Forty wet linings a year are needed for the walls of an evaporation engine's damp chamber, one on each face. They hold the water that the engine runs on. Datum: x right from the shaft's axis, z up from the table.

- The wall is a round of 63.2 mm radius about x = 5, z = 66.5. It is cut off at z = 4.3 below and 125.4 above.
- Its left edge is at x = −9 above z = 73.5 and at x = 8.5 below. The upper left corner slopes, 5 mm along and 2.5 mm down from z = 126.
- The wall has windows, so the lining must span openings of 13 mm.
- A second lining follows the round edge; don't push it out of place.
- Moving strips pass 4.35 mm from the wall's face. The wet lining must stay at least 1 mm clear of them.
- Each holds at least 0.5 ml.

The lining has to soak up water evenly and stay flat when wet, so it is absorbent card of chromatography grade, 0.18 mm thick, cut to shape and glued in spots. That leaves 4.2 mm to the strips, enough even when it swells or bulges a little at the windows.

It is one piece over the whole wall. Separate patches would leave dry ribs and need more gluing. The area is about 65 cm², so at three quarters pores it holds 65 × 0.018 × 0.75 = 0.9 ml.

The outline repeats the wall's, step and sloped nose included, but stays 1 mm inside the straight edges, or 0.4 mm at the top. Wet paper grows, and a soft edge that hung over would catch when the chamber slides. On the round side its radius is 63.02 mm, one paper's thickness inside the wall, so that the rim's own lining can swell sideways past its edge.

CAD program (OpenSCAD, mm):

```openscad
// Wall paper, drawn lying flat: y here is the brief's z, and z is the paper's thickness.

$fn = 360;

PLATE_T = 2;
WALL_T = 0.8;
PAPER_T = 0.18; // grade 1 chromatography paper
AXIS_Z = 68;
HEIGHT = 128;
CEILING = HEIGHT - PLATE_T;
CHAMBER_X = 5;
CHAMBER_Z = AXIS_Z - 1.5;
CHAMBER_R = 64;
WALL_R = CHAMBER_R - WALL_T;
UPPER_EDGE = -9;
LOWER_EDGE = 8.5;
NOSE_SLOPE_L = 5; // leads the walls under the top plate
NOSE_SLOPE_H = 2.5;
STEP_Z = AXIS_Z + 5.5;
FLOOR_Z = PLATE_T + 0.3; // clears a thick base
FLOOR_TOP = FLOOR_Z + PLATE_T;
PAPER_MARGIN = 1;
PAPER_R = WALL_R - PAPER_T;
eps = 0.01;

// A rectangle from its four sides.
module box_between(x0, x1, y0, y1) {
    translate([x0, y0])
        square([x1 - x0, y1 - y0]);
}

// The corner cut off above the nose slope, run past both edges along the slope.
module nose_cut(left, top) {
    run = eps * NOSE_SLOPE_L / NOSE_SLOPE_H;
    polygon([
        [left - run, top + eps],
        [left - run, top - NOSE_SLOPE_H - eps],
        [left + NOSE_SLOPE_L + run, top + eps]
    ]);
}

// A round, flat above and below, with the stepped edge that passes over the shaft.
module stepped_round(r, margin = 0) {
    left = UPPER_EDGE + margin;
    top = CEILING - margin;
    intersection() {
        difference() {
            box_between(left, CHAMBER_X + r, FLOOR_TOP + margin, top);
            nose_cut(left, top);
            box_between(left - 1, LOWER_EDGE + margin, 0, STEP_Z + margin);
        }
        translate([CHAMBER_X, CHAMBER_Z])
            circle(r);
    }
}

linear_extrude(PAPER_T)
    stepped_round(PAPER_R, PAPER_MARGIN);
```
